- Soft bumper for the door end of an 82 kg indoor robot. When the robot creeps against an ankle or a chair, it must press a ribbon switch, along the front and round both corners.
- Datum: middle of the base at floor level, x toward the doors.
- It sits on a steel tray, top at z 48, front edge at x 252, sides at y ±225, corner radius 87.
- The tray has five M4 threads for its screws: at x 242.5, y 0 and ±120, and at x 135, y ±215.5.
- The body's skirt ends at z 76, above it.
- Ribbon switch: 14 high, 4 thick. Its lead goes inward at y -62, z 60.
- Wheel arches begin at x 88; stay clear of them.
- Stand out no more than 12 beyond the tray.
- 1,000 a year, indoors, wiped clean.

The bumper has to give way outside and stand firm behind the switch. One TPE moulding does both, as a channel open at the bottom.

The outer lip is 3 thick, stands 8 outside the tray and hangs free at its lower edge. It folds in 0.5 before it meets the ribbon. Behind the ribbon, a 3 mm wall is braced by 14 gussets against the foot, so a touch presses the switch rather than moving the wall.

The foot lies on the tray, 3 thick and reaching 16 in. Five holes of 6.2 take brass sleeves, so that the screws can't crush the TPE.

The top ends 0.3 under the skirt. The ends stop between x 89.5 and 91, short of the arches, and lean 3 degrees where the mould shuts. The notch for the lead is 6 wide and widens downward by the same angle, so it leaves the mould freely.

The model, in FreeCAD:

```python
"""Front bumper."""

import math
import FreeCAD as App
import Part
from FreeCAD import Vector

WALL = 3  # mouldings and plastic sheet
PLATE = 4.76
PLAY = 0.3
SHUT_OFF = 3  # the lean of an edge at which a mould's halves shut on each other
LIMITER_HOLE = 6.2
SIDES = (-1, 1)  # right, left
HALF = 225
BASE = (-252, 252, HALF, 87, 87)
SKIRT_Z = 76
ARCH_HALF = 97
BUMPER_OUT, BUMPER_GAP, BUMPER_DEEP, BUMPER_FOOT = 8, 4, 10.5, 16
GUSSET_Y, GUSSET_ANGLES = (20, 50, 85, 135), (30, 60, 90)  # along the front and round each corner
BUMPER_LEAD_Y = -62
LEAD_NOTCH_W = 6
LEAD_NOTCH_TOP = 64
BUMPER_SCREWS = [(242.5, -120), (242.5, 0), (242.5, 120), (135, -215.5), (135, 215.5)]
TRAY_TOP = 48
TRAY_Z = TRAY_TOP - PLATE
AXLE_X = -10
FRONT_BUMPER_END = ARCH_HALF + BUMPER_GAP + AXLE_X
FAR = 1200


def tan(degrees):
    return math.tan(math.radians(degrees))


def polar(r, degrees):
    return r * math.cos(math.radians(degrees)), r * math.sin(math.radians(degrees))


def block(z0, z1, inset=0):
    """An upright body on the base's outline, with rounded corners."""
    rear, front, half, r_rear, r_front = BASE
    body = Part.makeBox(front - rear - 2 * inset, 2 * (half - inset), z1 - z0, Vector(rear + inset, inset - half, z0))
    for x, r in ((rear + inset, r_rear), (front - inset, r_front)):
        corners = [e for e in body.Edges if abs(e.CenterOfMass.x - x) < 1e-4 and abs(e.CenterOfMass.y) > 1]
        body = body.makeFillet(r - inset, corners)
    return body


def band(z0, z1, outer, inner):
    """A ring that follows the base's outline between two insets."""
    return block(z0, z1, outer).cut(block(z0, z1, inner))


def rectangle(x0, x1, y, wide, z):
    """A level, closed wire from x0 to x1, centred on y."""
    y0, y1 = y - wide / 2, y + wide / 2
    return Part.makePolygon([Vector(x0, y0, z), Vector(x1, y0, z), Vector(x1, y1, z), Vector(x0, y1, z), Vector(x0, y0, z)])


def gusset(at, angle=0):
    """Braces the bumper's inner wall against its foot; x = 0 on the base's outline."""
    sections = [
        rectangle(-1 - long, -1, 0, wide, z)
        for z, long, wide in ((TRAY_TOP + WALL / 2, BUMPER_FOOT - 3, 2.4), (SKIRT_Z - 4, 2.5, 1.6))
    ]
    brace = Part.makeLoft(sections, True, True)
    brace.Placement = App.Placement(at, App.Rotation(Vector(0, 0, 1), angle))
    return brace


def bumper_end(end):
    """Where a bumper stops short of the wheel arches; its foot stands a little further out than its top."""
    low, high = 0, 2 * SKIRT_Z
    points = [
        Vector(-FAR, -FAR, low),
        Vector(end + (low - SKIRT_Z) * tan(SHUT_OFF), -FAR, low),
        Vector(end + (high - SKIRT_Z) * tan(SHUT_OFF), -FAR, high),
        Vector(-FAR, -FAR, high),
    ]
    return Part.Face(Part.makePolygon(points + points[:1])).extrude(Vector(0, 2 * FAR, 0))


def lead_notch():
    """For the ribbon's lead, through a bumper's inner wall and foot; it widens downward."""
    x1 = BASE[1] + 1
    x0 = x1 - 2 * BUMPER_FOOT
    grow = (LEAD_NOTCH_TOP - TRAY_Z) * tan(SHUT_OFF)
    return Part.makeLoft([
        rectangle(x0 - grow, x1 + grow, BUMPER_LEAD_Y, LEAD_NOTCH_W + 2 * grow, TRAY_Z),
        rectangle(x0, x1, BUMPER_LEAD_Y, LEAD_NOTCH_W, LEAD_NOTCH_TOP),
    ], True, True)


top, inner, front = SKIRT_Z - PLAY, BUMPER_DEEP - BUMPER_OUT, BASE[1]

bumper = block(TRAY_TOP, top, -BUMPER_OUT)
bumper = bumper.makeFillet(5, [e for e in bumper.Edges if e.CenterOfMass.z > top - 1e-4])
bumper = bumper.cut(block(0, 2 * SKIRT_Z, inner))

# the foot
bumper = bumper.fuse(band(TRAY_TOP, TRAY_TOP + WALL, inner - 1, BUMPER_FOOT)).removeSplitter()

bumper = bumper.cut(band(0, top - WALL, WALL - BUMPER_OUT, inner - WALL))
bumper = bumper.cut(band(0, TRAY_TOP + 2, -2 * BUMPER_OUT, 0))

gussets = []
for side in SIDES:
    corner = Vector(front - BASE[3], side * (HALF - BASE[3]), 0)
    gussets += [gusset(Vector(front, side * y, 0)) for y in GUSSET_Y]
    gussets += [gusset(corner + Vector(*polar(BASE[3], side * angle), 0), side * angle) for angle in GUSSET_ANGLES]
bumper = bumper.multiFuse(gussets).removeSplitter()

bumper = bumper.cut(bumper_end(FRONT_BUMPER_END))
for x, y in BUMPER_SCREWS:
    bumper = bumper.cut(Part.makeCylinder(LIMITER_HOLE / 2, 2 * FAR, Vector(x, y, -FAR)))
bumper = bumper.cut(lead_notch())

result = bumper.removeSplitter()
Part.show(result)
```
